We need an arm for a small flat figure of a cyclist, left and right alike, 4,000 a year. It doesn't move. It joins the shoulder to the handlebar and should look like a relaxed arm, not a strut.

From the shoulder pin, the handlebar pin is 36.5 mm forward and 28 mm down. Both pins are plain 2 mm steel and stand square to the figure. On each pin a 6 mm ring sits inside the arm, and the customer then pushes a second ring up against its outside, so thickness may vary a little. The only load is a careless finger. Sun and some damp.

The pins are √(36.5² + 28²) = 46 mm apart. A flat link between them is simply laser-cut from 3 mm acrylic, with no tool to pay for. The outer rings are pushed up to it, so the sheet's thickness scatter does no harm.

To look relaxed it bends at an elbow 18.5 mm forward and 16 mm down from the shoulder, about 1.4 mm off the straight line.

Both holes are 2.25 mm. The 0.25 mm of room lets the arm slip over two fixed pins even if their spacing is slightly out, and the rings keep it in place. The eyes are 6 mm across, like the rings, which leaves 1.9 mm of wall round each hole. The limb between them is 3.5 mm wide and runs into the eyes with 3 mm fillets, so a knock finds no sharp corner.

CAD program (build123d, mm):

```python
"""Arm."""

from math import atan2, cos, degrees, dist, radians, sin
from build123d import *

SHEET = 3
RUN_D = 2.25  # hole that runs or slips on a pin
RING_D = 6  # rings, and the eyes of the limbs
SHOULDER = (1.5, 89.5)
HANDLEBAR = (-35, 61.5)
ELBOW = (-17, 73.5)
LIMB_W = 3.5


def polar(origin, length, angle):
    return origin[0] + length * cos(radians(angle)), origin[1] + length * sin(radians(angle))


def heading(a, b):
    return degrees(atan2(b[1] - a[1], b[0] - a[0]))


def offset_from(origin, point):
    return point[0] - origin[0], point[1] - origin[1]


def bar(a, b, width):
    """A round-ended bar from a to b."""
    with BuildSketch() as outline:
        with Locations(((a[0] + b[0]) / 2, (a[1] + b[1]) / 2)):
            SlotCenterToCenter(dist(a, b), width, rotation=heading(a, b))
    return outline.sketch


def inside_corners(sketch):
    """The sharp corners of a sketch that have material on more than half of the way round."""
    face = sketch.face()
    around = lambda v: sum(face.is_inside((*polar((v.X, v.Y), 0.05, a + 3), 0)) for a in range(0, 360, 15))
    return [v for v in sketch.vertices() if around(v) > 13]


path = [offset_from(SHOULDER, p) for p in (SHOULDER, ELBOW, HANDLEBAR)]
holes = (RUN_D, RUN_D)

with BuildPart() as link:
    with BuildSketch() as outline:
        for a, b in zip(path, path[1:]):
            add(bar(a, b, LIMB_W))
        with Locations(path[0], path[-1]):
            Circle(RING_D / 2)
        fillet(inside_corners(outline.sketch_local), RING_D / 2)
    extrude(amount=SHEET)
    for end, hole in zip((path[0], path[-1]), holes):
        with Locations(end):
            Hole(hole / 2)

result = link.part
```
